The gate shuts a vacuum valve's 350 mm bore against 1.2 bar from either side, and swings 74.5° clear about a pivot 306 mm from the bore axis. Measured from the body's seat wall, a ring with its O-ring at 181 mm radius lands at 17 mm, sometimes with the gate still 7 mm from home; twenty plastic pads, 12.08 mm across and 6 mm long, must hold the gate 1 mm off the wall. At the pivot a 38 mm shaft head lies at 5 mm, with a 27.9 x 13.9 mm tongue up to 14.5 mm, an M8 screw and a 23 mm washer seated at 15 mm; with the screw slackened two turns, the gate must slide off lengthwise, the tongue leaving 127.7° clockwise from the gate's centre, seen from the ring. Its weight may ask 9 N m of drive; 200 a year run at up to 120 °C.

The radius of 192 mm reaches 11 mm past the seal's centre line, so 4 mm remain when the ring lands 7 mm early. The swing moves the centre 2 x 306 x sin 37.25° = 370 mm, so the open rim still clears the bore by 3 mm.

The plate is 16 mm thick, dished from behind to 6.5 mm. At 1.2 bar the dish sees 1.24 x 0.12 x (174/6.5)² = 107 MPa, which 6061-T6 bears. The gate then weighs about 2.9 kg and, with its centre of gravity 276 mm from the pivot, asks 2.9 x 9.81 x 0.276 = 7.9 N m.

Pad holes 5 mm deep in the thick rim leave the pads 1 mm proud.

The hub is cut back 4 mm to sit on the shaft head. Its 14 mm fork opens along the way off. The washer lies 2 mm deep and blocks that way until two turns, 2.5 mm, lift it out.

Milled flat on a vacuum chuck, it then has its sealing face turned and polished.

The model, in build123d:

```python
"""Gate: z = 0 is its back, 1 mm off the seat wall, and z runs toward the ring; the closed bore's axis is at the origin, the pivot toward -X."""

from math import atan2, cos, degrees, hypot, radians, sin
from build123d import *

def polar(r, angle, centre=(0, 0)):
    return (centre[0] + r * cos(radians(angle)), centre[1] + r * sin(radians(angle)))


def ring_of(r, count, start=0):
    return [polar(r, start + i * 360 / count) for i in range(count)]


PIVOT = (-183, -245)
ARM, ARM_ANGLE = hypot(*PIVOT), degrees(atan2(-PIVOT[1], -PIVOT[0]))
SWING = 74.5
GATE_R, GATE_T, DISH_R, DISH, DISH_ROUND = 192, 16, 174, 9.5, 3
PADS = ring_of(183, 20)
PAD_D = 12
PAD_SEAT = 5
FORK_ANGLE = 180 - ARM_ANGLE - SWING
HUB_R, HUB_Z, HUB_STEP, WASHER_SEAT = 20, 4, 20 - ARM, (23.2, 2)
TONGUE = (28, 14)
Z = Vector(0, 0, 1)
STANDING, CUT = (Align.CENTER, Align.CENTER, Align.MIN), Mode.SUBTRACT


def facing(point, way):
    return Plane(point, z_dir=way).location


def drill(points, way, *steps, sink=0):
    """Holes in the part being built; each step is a diameter and its depth, sink a countersink."""
    with Locations(*[facing(p, way) for p in points]):
        for d, depth in steps:
            Cylinder(d / 2, depth, align=STANDING, mode=CUT)
        if sink:
            Cone(sink / 2, 0.5, sink / 2 - 0.5, align=STANDING, mode=CUT)


def rounded(*corners):
    """A polygon whose corners are (x, y) or (x, y, radius)."""
    with BuildSketch() as sketch:
        Polygon(*[c[:2] for c in corners], align=None)
        for x, y, r in (c for c in corners if len(c) == 3):
            fillet(sketch.vertices().sort_by_distance((x, y, 0))[0], r)
    return sketch.sketch


def slab(sketch, z0, z1, mode=Mode.ADD):
    extrude(Pos(Z=z0) * sketch, z1 - z0, dir=Z, mode=mode)


def block(low, high, mode=Mode.ADD):
    with Locations(low):
        return Box(*(Vector(high) - Vector(low)), align=Align.MIN, mode=mode)


def gate_outline():
    with BuildSketch() as sketch:
        Circle(GATE_R)
        apex = -ARM - HUB_R / sin(radians(15))
        add(rounded((apex, 0, HUB_R), polar(260, -15, (apex, 0)), polar(260, 15, (apex, 0))))  # arm
        fillet(sketch.vertices().filter_by_position(Axis.X, -GATE_R, -GATE_R / 2), 30)
    return sketch.sketch


def fork():
    length, width = TONGUE
    with BuildSketch() as sketch:
        with Locations(polar(-length / 2, FORK_ANGLE, (-ARM, 0))):
            SlotOverall(2 * length, width, rotation=FORK_ANGLE)
    return sketch.sketch


with BuildPart() as gate:
    slab(gate_outline(), 0, GATE_T)
    drill([(0, 0)], Z, (2 * DISH_R, DISH))
    fillet(gate.edges().filter_by(GeomType.CIRCLE).filter_by_position(Axis.Z, DISH - 1, DISH + 1), DISH_ROUND)
    block((-ARM - 30, -40, 0), (HUB_STEP, 40, HUB_Z), CUT)
    slab(fork(), 0, GATE_T, CUT)
    drill([(-ARM, 0, GATE_T)], -Z, WASHER_SEAT)
    drill(PADS, Z, (PAD_D, PAD_SEAT))

result = gate.part
```
